- Needed: 10,000 a year, one for each end of a servo motor's stator stack.
- It keeps the coil heads off the steel and in place while they are needle-wound and afterwards. The windings work from a 311 V bus.
- Datum: the end face of the stack is z = 0, outward positive.
- The stack has a 100 bore and twelve teeth 15 wide. The slots run from radius 54 to 72 and have 4 mm mouths. Slot paper stands out to z = 3.
- Coils lie between radius 54.5 and 71.5 and reach z = 13.
- The rotor turns inside, 98.6 across. At one end a bearing boss comes to z = 8, so beyond z = 7 stay outside radius 51.
- The housing round it has a radius of 82.
- The stack reaches about 100 °C, and the coils run hotter. The material must not feed a flame.

The part must insulate, stand the heat and give the wire firm edges. I mould it in glass-filled, flame-retardant PBT. All its features rise from one flat plate, so a plain two-part mould without slides makes it.

The plate is 3 mm thick and follows the slots' outline. Its thickness matches the slot paper's overhang, so paper and plate together keep 3 mm of creepage between copper and steel.

The plate's upper edges along both sides of each tooth are rounded to a radius of 1 mm. The 1.18 wire is pulled tight over them, and square edges can crack its enamel and short turns. The paper keeps its full overhang: the wire lays its last millimetre over the round, and the creepage stays at 3 mm.

Each tooth has a lip 1.8 thick at radius 52.2 to 54, which stops the coil from sliding inward to the rotor. The lips end at z = 9 and clear the bearing boss, as they stay outside radius 51.

An outer wall 2 mm thick, at radius 76.5 to 78.5, rises to z = 13, as high as the coils. It stands between them and the housing. The wall leans by 1.3 degrees and the lips by 1 degree for release. The same part fits both ends, turned over.

The part in CadQuery (millimetres):

```python
"""End insulator. Keeps the coil heads off the stack's end, between a lip on each tooth and an outer wall."""

import math
import cadquery as cq

TEETH = 12
STATOR_BORE = 100
TOOTH_W, TIP_R, SLOT_TOP, SLOT_FLOOR, SLOT_MOUTH = 15, 52, 54, 72, 4
INSULATOR_T = 3
INSULATOR_H = 13


def lean(depth, angle):
    return depth * math.tan(math.radians(angle))


def flipped(points):
    return [(x, -y) for x, y in points]


HALF_SLOT = 180 / TEETH


def slot_outline(mouth=STATOR_BORE / 2 - 1):
    """One slot, lying along X between two teeth."""
    c, s = math.cos(math.radians(HALF_SLOT)), math.sin(math.radians(HALF_SLOT))
    flank = [(SLOT_TOP, TOOTH_W / 2), (SLOT_FLOOR, TOOTH_W / 2)]
    side = [(x * c + y * s, y * c - x * s) for x, y in flank]
    side = [(mouth, -SLOT_MOUTH / 2), (TIP_R, -SLOT_MOUTH / 2), *side]
    return [*side, (SLOT_FLOOR / c, 0), *flipped(side)[::-1]]


INSULATOR_D, INSULATOR_WALL, LIP_T, LIP_H = 156, 2, 1.8, 6
WIRE_EDGE_R = 1  # the wire is pulled tight over the edges along the teeth

insulator = (
    cq.Workplane("XY")
    .circle(INSULATOR_D / 2 + 1)
    .circle(STATOR_BORE / 2 + 0.5)
    .extrude(INSULATOR_T)
)
slot = cq.Workplane("XY").polyline(slot_outline()).close().extrude(INSULATOR_T)
for k in range(TEETH):
    insulator = insulator.cut(slot.rotate((0, 0, 0), (0, 0, 1), (2 * k + 1) * HALF_SLOT))

# rounds the upper edges on both sides of a tooth, from its lip to the slots' floor
edge_y, edge_z = TOOTH_W / 2 - WIRE_EDGE_R, INSULATOR_T - WIRE_EDGE_R
mid = WIRE_EDGE_R * math.sqrt(0.5)
for side in (1, -1):
    rounding = (
        cq.Workplane("YZ", origin=(SLOT_TOP, 0, 0))
        .moveTo(side * edge_y, INSULATOR_T)
        .lineTo(side * TOOTH_W / 2, INSULATOR_T)
        .lineTo(side * TOOTH_W / 2, edge_z)
        .threePointArc((side * (edge_y + mid), edge_z + mid), (side * edge_y, INSULATOR_T))
        .close()
        .extrude(SLOT_FLOOR - SLOT_TOP)
    )
    for k in range(TEETH):
        insulator = insulator.cut(rounding.rotate((0, 0, 0), (0, 0, 1), 2 * k * HALF_SLOT))

r, slope = INSULATOR_D / 2 + 0.5, lean(INSULATOR_H, 1)
wall = (
    cq.Workplane("XZ")
    .polyline([
        (r - INSULATOR_WALL, INSULATOR_T),
        (r, INSULATOR_T),
        (r - slope, INSULATOR_H),
        (r - INSULATOR_WALL + slope, INSULATOR_H),
    ])
    .close()
    .revolve(360, (0, 0, 0), (0, 1, 0))
)
insulator = insulator.union(wall)

lip = (
    cq.Workplane("XY", origin=(0, 0, INSULATOR_T))
    .center(SLOT_TOP - LIP_T / 2, 0)
    .rect(LIP_T, TOOTH_W - 1)
    .extrude(LIP_H, taper=1)
)
for k in range(TEETH):
    insulator = insulator.union(lip.rotate((0, 0, 0), (0, 0, 1), 2 * k * HALF_SLOT))

result = insulator
```
